Design the driven end of an underwater slider beam. Datum: beam end, top centre; Y points out of the beam, Z up. The beam is a 200 x 50 mm channel, 5 mm walls, open below.

- Hanger: M6 at X ±84, Y 16 and −13.
- Cross shaft: 8 mm, along X at Y 15, Z −29.8, in two 10 mm OD flanged bushes. It carries a 24 mm belt pulley at X 0 and a mitre gear.
- Motor pod: axis along Y at X 133, Z −29.8. Its 43.96 mm nose reaches from Y −37 to −18.
- Mitre gears: 42.8 mm across, axes meeting at X 133, Y 15; hubs reach 32 mm back.
- At Y −25: M4 buffers at X ±35, Z −43; sensor at X 68, Z −44, M3 24 mm apart.
- Umbilical clip: M5 at X 83, Y 16, below.

Belt pull reaches 250 N. Fingers must be kept off the gears. Salt water, sand; five yearly.

Gear mesh depends on the pod and the cross shaft sitting true to each other, so both bores go into one milled 6061-T6 block.

The head and spigot close the beam. An ear beside them holds the pod's nose in a 44 mm bore, with two holes above for set screws. The gears reach 29.8 + 21.4 = 51.2 mm below the top, past the beam's 50 mm, so the gear case is 56 mm deep. Its room is 49 x 49.5 mm under a 6.5 mm roof, open below for assembly and draining. Two M3 threads take a cover there.

The shaft bore is drilled from the ear's outer side in one line. In the ear's outer wall it is opened to 11 mm to let reamer and shaft in. The shaft ends inside its gear, so left open this hole would have the pod's gear turning about 15 mm from its mouth; ISO 13857 asks for 80 mm behind a round opening of this size. The cover below does not shut it, so a ribbed polyethylene plug for an 11 mm hole in a 3.5 mm wall is pushed in once the shaft is in. Its flat head gives fingers no hold, and its ribs spring out behind the wall, over 5 mm clear of the pod's gear. One bush sits beside the pulley slot and the other beside the gear, so both wheels run close to a support.

Pockets lighten the head. The block is anodised, with masked areas.

CAD program (CadQuery, mm):

```python
"""Drive block. Its ear holds the drive pod's nose and covers the mitre gears; a guard shuts the pocket below."""

import cadquery as cq

BEAM_W = 200
BEAM_H = 50
BEAM_WALL = 5
BEAM_TOP = 695
BEAM_TO = 1060
HEAD, SPIGOT, SPIGOT_PLAY = 32, 25, 0.8
FLANGE_GAP = 2
HANGER_X = 84
HANGER_ROWS = (-16, 13)
RAIL_DROP = 14
RAIL_Z = BEAM_TOP - BEAM_WALL - RAIL_DROP
BUFFER_X = 35
BUFFER_DROP = 43
SENSOR_X = 68
SENSOR_DROP = 44
SENSOR_SCREW = 12
POCKET_X, POCKET_Y, POCKET, POCKET_ROOF, DRIVE_WALL = 50, 6, (51, 42), 11, 3
GEAR_CASE_FROM, GEAR_CASE_BACK, GEAR_CASE_H, GEAR_ROOF, GEAR_ROOM, GEAR_ROOM_FROM, HUB_ROOM = 90, 42, 56, 6.5, (49, 49.5), -11, 28
SLOT_W = 29
SLOT_ROOF = 16.6
GUARD_HOLES = ((96, 36), (154, -22))
BLOCK_CLIP_AT = (83, 16)
BLOCK_UNDER = 21
CAR_Z = RAIL_Z - BLOCK_UNDER
BELT_T = 1
PULLEY_OD = 18.25
AXLE_Z = CAR_Z + PULLEY_OD / 2 + BELT_T + 0.075
AXLE_DROP = BEAM_TOP - AXLE_Z
AXLE_D = 8
AXLE_OUT = 15
MITRE_BACK = 32
POD_D = 62
POD_X = BEAM_W / 2 + FLANGE_GAP + POD_D / 2
POD_Y = 995
NOSE_STEP = 28
NOSE_SEAT = 44
EAR_HALF = 28
PITCH = {3: 0.5, 4: 0.7, 5: 0.8, 6: 1, 8: 1.25, 10: 1.5, 16: 1}
CORE = {3: 2.5, 4: 3.3, 5: 4.2, 6: 5, 8: 6.8, 10: 8.5, 16: 15}
RIGHT = (1, 0, 0)
SIDES = (1, -1)


def drill(places, d, depth):
    """The holes to cut at places, a workplane whose normal points out of their mouths."""
    return places.circle(d / 2).extrude(-depth)


def tap(places, m, depth):
    """A blind thread, with the tap drill's hole below it."""
    return drill(places, m, depth).union(drill(places, CORE[m], depth + 2.5 * PITCH[m]))


def room(x, y, size, roof, depth):
    """A pocket to cut, centred on x, y and open below its roof."""
    return cq.Workplane(origin=(x, y, -roof)).rect(*size).extrude(-depth).edges("|Z").fillet(5.5)


GUARD_SCREWS = cq.Workplane("YX", origin=(0, 0, -GEAR_CASE_H)).pushPoints([(y, x) for x, y in GUARD_HOLES])
NOSE_SCREWS = cq.Workplane().pushPoints([(POD_X, POD_Y + NOSE_STEP + y - BEAM_TO) for y in (5, 14)])
BLOCK_CLIP = cq.Workplane("YX", origin=(*BLOCK_CLIP_AT, -BEAM_H))


def hanger_screws(way, row, drop=0):
    """On an end block whose spigot points along way x Y."""
    return cq.Workplane(origin=(0, way * row, -drop)).pushPoints([(s * HANGER_X, 0) for s in SIDES])


def buffers(way):
    plane = cq.Plane((0, way * SPIGOT, -BUFFER_DROP), RIGHT, (0, way, 0))
    return cq.Workplane(plane).pushPoints([(s * BUFFER_X, 0) for s in SIDES])


def sensor(way):
    plane = cq.Plane((SENSOR_X, way * SPIGOT, -SENSOR_DROP), RIGHT, (0, way, 0))
    return cq.Workplane(plane).pushPoints([(s * SENSOR_SCREW, 0) for s in SIDES])


def end_block(way, wall):
    """What both ends share: a head, a spigot that enters the beam along way x Y, the pulley's slot, two pockets, and seats for buffers and sensor."""
    spigot = (
        cq.Workplane(origin=(0, way * SPIGOT / 2, -BEAM_H))
        .box(BEAM_W - 2 * (BEAM_WALL + SPIGOT_PLAY), SPIGOT, BEAM_H - BEAM_WALL, centered=(True, True, False))
        .edges("|Z and >Y" if way > 0 else "|Z and <Y")
        .chamfer(1)
    )
    block = (
        cq.Workplane(origin=(0, -way * HEAD / 2, -BEAM_H))
        .box(BEAM_W, HEAD, BEAM_H, centered=(True, True, False))
        .union(spigot)
        .cut(room(0, way * (wall + 5), (SLOT_W, 2 * (HEAD + 5)), SLOT_ROOF, BEAM_H))
    )
    for s in SIDES:
        block = block.cut(room(s * POCKET_X, -way * POCKET_Y, POCKET, POCKET_ROOF, BEAM_H))
    head_row, spigot_row = HANGER_ROWS
    return (
        block.cut(tap(hanger_screws(way, head_row), 6, 17))
        .cut(tap(hanger_screws(way, spigot_row, BEAM_WALL), 6, 12))
        .cut(drill(buffers(way), 4, 12))
        .cut(tap(sensor(way), 3, 6.5))
    )


face, inner, outer = POD_Y + NOSE_STEP - BEAM_TO, POD_X - EAR_HALF, POD_X + EAR_HALF
gear_case = (
    cq.Workplane()
    .polyline([
        (GEAR_CASE_FROM, GEAR_CASE_BACK),
        (GEAR_CASE_FROM, 0),
        (inner, 0),
        (inner, face),
        (outer, face),
        (outer, GEAR_CASE_BACK - 4),
        (outer - 4, GEAR_CASE_BACK),
    ])
    .close()
    .extrude(-GEAR_CASE_H)
)
seat = cq.Workplane("XZ", origin=(POD_X, face, -AXLE_DROP))
side = cq.Workplane("YZ", origin=(outer, AXLE_OUT, -AXLE_DROP))

block = (
    end_block(-1, DRIVE_WALL)
    .union(gear_case)
    .edges("|Z")
    .edges(cq.selectors.NearestToPointSelector((GEAR_CASE_FROM, HEAD, -BEAM_H / 2)))
    .fillet(7)
    .cut(room(POD_X, GEAR_ROOM_FROM + GEAR_ROOM[1] / 2, GEAR_ROOM, GEAR_ROOF, GEAR_CASE_H))
    .cut(room(POD_X - MITRE_BACK / 2 - 1, AXLE_OUT, (MITRE_BACK, HUB_ROOM), GEAR_ROOF, GEAR_CASE_H))
    .cut(drill(seat, NOSE_SEAT, GEAR_ROOM_FROM - face + 6))
    .faces("<Y")
    .edges("%CIRCLE")
    .chamfer(0.5)
    .cut(drill(side, AXLE_D + 2, outer - SLOT_W / 2))
    .cut(drill(side, AXLE_D + 3, EAR_HALF))  # lets reamer and shaft in; a push-in plug then keeps fingers out
    .cut(drill(NOSE_SCREWS, 5, AXLE_DROP))
    .cut(tap(GUARD_SCREWS, 3, 7))
    .cut(tap(BLOCK_CLIP, 5, 10))
)

result = block
```
